The cab of a small remote-control loader is also the lid over its electronics and carries the battery. Datum: hinge axis at mid-width, cab shut; x forward, y left, z up, in mm.
- Hinge: fixed bosses end at y ±18; 2 mm screws come inward through them.
- Rear cover: turns on the same screws and lifts 56°; its barrel, 2.5 in radius, fills y ±13.3.
- Body's edge: from x 11, z 2.5 down to 15.8, -31, then forward to 70, -33.
- Latch: fixed barbs at x 62.8 to 66.8, z -31.5 to -28.6, reaching y ±23.4.
- Open stop at 59°: fixed lugs, y ±15.2 to ±21, with faces 45° below forward, 7.9 to 12.1 from the axis.
- Arms pass at y ±25.4.
- Battery holder, 15.2 deep: screws at x 12.3 and 54.8, y ±17.5. Parts below it reach z -4.8.
- Two 3 mm lamps facing forward.
- Opened by hand, often.
- 60 a year.

The roof's underside lies at z 13.1, so the battery holder hangs 2.7 mm clear of the parts below. The cab is 50 mm wide, which leaves the arms 0.4 mm.

Each side wall is a lattice of 36 slanted windows. It saves weight high up and lets the wall spring. The wall is 2 mm thick at the sill, where it gives 0.4 mm over the barb and drops into a groove. Toward the roof it thickens to 4.4 mm, to bear a grip.

Knuckles 4.4 mm wide lie against the hinge bosses. Each carries a finger, reaching 11.5 mm from the axis, that meets its lug at 59°, on a web that runs up to the roof. The lamps sit in two round bezels under a visor.

It is printed in PLA, roof down. Walls, knuckles and bezels then rise from the roof, and the windows, 5.2 mm wide, bridge themselves.

The model, in CadQuery:

```python
"""Cab, about its hinge axis.

HINGE, TOWER_TOP, TOWER_FOOT, NOSE_TOP, BARB and BOARD_X are places on the whole machine: x from its rear axle, z from the floor.
"""

from math import acos, atan2, cos, degrees, dist, radians, sin, tan
import cadquery as cq

LEFT, RIGHT = 1, -1
HANDS = (RIGHT, LEFT)
PLAY = 0.3  # between pieces that move
PUSH = 0.2  # across a push fit
LEAD_IN = 0.4
PILOT_D = 1.6
CLEAR_D = 2.3
HINGE = (-1.5, 80.5)  # of cab and rear cover
HALF = 25
WALL = 4
INNER = HALF - WALL
KNUCKLE_R = 2.5
TOWER_TOP, TOWER_FOOT = (9.5, HINGE[1] + KNUCKLE_R), (14.3, 49.5)
NOSE_TOP = (68.5, 47.5)
HINGE_BOSS = 3
POST_W = 5
CAB_WALL = 2
ROOF_Z = 15.5
ROOF_T = 2.4
CAB_HAUNCH, CAB_TAPER = 4.4, 44  # the side walls thicken toward the roof, to bear a grip
CAB_BACK = [(7, ROOF_Z), (4.6, 13.2), (2.3, 6.7), (0.6, 3.5), (0.6, KNUCKLE_R + 0.4)]
CAB_BROW, CAB_RAKE = 58.2, 13
WINDOW, WINDOW_PITCH, WINDOW_FIRST, COLUMNS, ROWS, LAST_ROW = (5.2, 4.8), (7.45, 7.4), (14, 12.3), 6, 6, 3.6
WINDOW_R = 0.4
VISOR, VISOR_Y = [(57.8, 12.4), (59, 12.4), (62.8, 13.3), (65, 14.7), (65, ROOF_Z), (57.8, ROOF_Z)], 22
LAMP_X, LAMP_Y, LAMP_Z, BEZEL_D, BEZEL_L, LAMP_D = 56, 13, 7.4, 9, 4, 3
CAB_KNUCKLE = 4.4
STAY_WEB, STAY_R, STAY_ANGLE, STAY_SPAN = 7.3, 11.5, -104, 24  # a finger under each knuckle stops the open cab
BARB, BARB_L = [(22.7, 49), (23.4, 49.5), (23.4, 49.9), (22.2, 51.9)], 4  # (y, z) on the front posts; the cab's walls spring 0.4 over it and hold with 5 N
ROOF_SCREWS = [(x, y) for x in (12.3, 54.8) for y in (-17.5, 17.5)]
CEILING = ROOF_Z - ROOF_T
HOLDER_BOSS = (4.8, 7)
BOARD_X = 17.8
BOARD_SCREWS = [(x, y) for x in (0, 46) for y in (-18.6, 18.6)]


def polar(r, angle, about=(0, 0)):
    return about[0] + r * cos(radians(angle)), about[1] + r * sin(radians(angle))


def bearing(start, end):
    return degrees(atan2(end[1] - start[1], end[0] - start[0]))


def seen_from(origin, point):
    return point[0] - origin[0], point[1] - origin[1]


def tangent(centre, r, point, way):
    """Where a line from the point touches the circle; way 1 lies counter-clockwise of the point."""
    return polar(r, bearing(centre, point) + way * degrees(acos(r / dist(centre, point))), centre)


def side(y):
    """The workplane for a side outline; extrusions from it run to the right."""
    return cq.Workplane("XZ", origin=(0, y, 0))


def band(hand, near, far):
    """The workplane from which an extrusion by far - near fills that band on one hand."""
    return side(max(hand * near, hand * far))


def row(count, pitch):
    return [(k - (count - 1) / 2) * pitch for k in range(count)]


CAB_KNUCKLE_Y = INNER - HINGE_BOSS - CAB_KNUCKLE  # the hinge screws draw the knuckles against the bosses

rake = tan(radians(CAB_RAKE))
foot, nose, corner = (seen_from(HINGE, p) for p in (TOWER_FOOT, NOSE_TOP, TOWER_TOP))
sill = lambda x: (x, foot[1] + (x - foot[0]) * (nose[1] - foot[1]) / (nose[0] - foot[0]))
outline = [*CAB_BACK, (corner[0] + LEAD_IN, CAB_BACK[-1][1]), sill(foot[0] + LEAD_IN), sill(CAB_BROW + (ROOF_Z - nose[1]) * rake), (CAB_BROW, ROOF_Z)]
cab = side(HALF).polyline(outline).close().extrude(2 * HALF)

# open below and in front
back = [(x + CAB_WALL + 0.2, z) for x, z in CAB_BACK[1:]]
cavity = [(back[0][0], CEILING), *back[1:], (back[-1][0], -40), (80, -40), (80, CEILING)]
cab = cab.cut(side(HALF - CAB_HAUNCH).polyline(cavity).close().extrude(2 * (HALF - CAB_HAUNCH)))
wall = [(HALF - CAB_WALL, -40), (HALF - CAB_WALL, CEILING - CAB_TAPER), (HALF - CAB_HAUNCH, CEILING)]
cab = cab.cut(
    cq.Workplane("YZ", origin=(back[0][0], 0, 0))
    .polyline([*wall, *[(-y, z) for y, z in wall[::-1]]])
    .close()
    .extrude(80)
)

lattice = cq.Sketch()
for line in range(ROWS):
    top, high = WINDOW_FIRST[1] - line * WINDOW_PITCH[1], LAST_ROW if line == ROWS - 1 else WINDOW[1]
    start = WINDOW_FIRST[0] + line * WINDOW_PITCH[1] * rake
    pane = [(0, 0), (high * rake, -high), (high * rake + WINDOW[0], -high), (WINDOW[0], 0), (0, 0)]
    lattice = lattice.push([(start + column * WINDOW_PITCH[0], top) for column in range(COLUMNS)]).polygon(pane).reset()
lattice = lattice.vertices().fillet(WINDOW_R).reset()
cab = cab.cut(side(HALF).placeSketch(lattice).extrude(2 * HALF))

cab = cab.union(side(VISOR_Y).polyline(VISOR).close().extrude(2 * VISOR_Y))

# lamp bezels, hanging from the roof
for y in row(2, 2 * LAMP_Y):
    cab = cab.union(
        cq.Workplane("YZ", origin=(LAMP_X, 0, 0))
        .moveTo(y - BEZEL_D / 2, CEILING)
        .lineTo(y - BEZEL_D / 2, LAMP_Z)
        .threePointArc((y, LAMP_Z - BEZEL_D / 2), (y + BEZEL_D / 2, LAMP_Z))
        .lineTo(y + BEZEL_D / 2, CEILING)
        .close()
        .extrude(BEZEL_L)
    )
cab = (
    cab.copyWorkplane(cq.Workplane("YZ", origin=(LAMP_X + BEZEL_L, 0, 0)))
    .pushPoints([(y, LAMP_Z) for y in row(2, 2 * LAMP_Y)])
    .cskHole(LAMP_D + PUSH, BEZEL_D - 2.4, 90, BEZEL_L)
)

# the stay's finger, on a web that runs up to the roof
root, tip, heel = polar(STAY_WEB, STAY_ANGLE), polar(STAY_R, STAY_ANGLE), polar(STAY_R, STAY_ANGLE - STAY_SPAN)
touch = tangent((0, 0), KNUCKLE_R, CAB_BACK[2], 1)
bulge = bearing(touch, heel) - 90  # the knuckle stands a little proud of the line from touch to heel
for hand in HANDS:
    cab = cab.union(
        band(hand, CAB_KNUCKLE_Y, CAB_KNUCKLE_Y + CAB_KNUCKLE)
        .circle(PILOT_D / 2)
        .moveTo(*root)
        .threePointArc(polar(STAY_WEB, STAY_ANGLE / 2), (STAY_WEB, 0))
        .lineTo(STAY_WEB, CEILING)
        .lineTo(back[0][0], CEILING)
        .lineTo(*CAB_BACK[2])
        .lineTo(*touch)
        .threePointArc(polar(KNUCKLE_R, bulge), polar(KNUCKLE_R, 2 * bulge - bearing((0, 0), touch)))
        .lineTo(*heel)
        .lineTo(*tip)
        .close()
        .extrude(CAB_KNUCKLE)
    )
    # groove for the housing's barb
    cab = cab.cut(
        cq.Workplane("YZ", origin=(BOARD_X + BOARD_SCREWS[-1][0] - POST_W / 2 - HINGE[0] - PLAY, 0, 0))
        .polyline([(hand * (y + PUSH / 2), z - HINGE[1]) for y, z in BARB])
        .close()
        .extrude(BARB_L + 2 * PLAY)
    )

# the holder's front bosses pass the bezels
cab = cab.cut(cq.Workplane("XY").pushPoints(ROOF_SCREWS).circle(HOLDER_BOSS[0] / 2 + PLAY).extrude(CEILING))
cab = cab.copyWorkplane(cq.Workplane("XY", origin=(0, 0, ROOF_Z))).pushPoints(ROOF_SCREWS).hole(CLEAR_D, ROOF_T)

result = cab
```
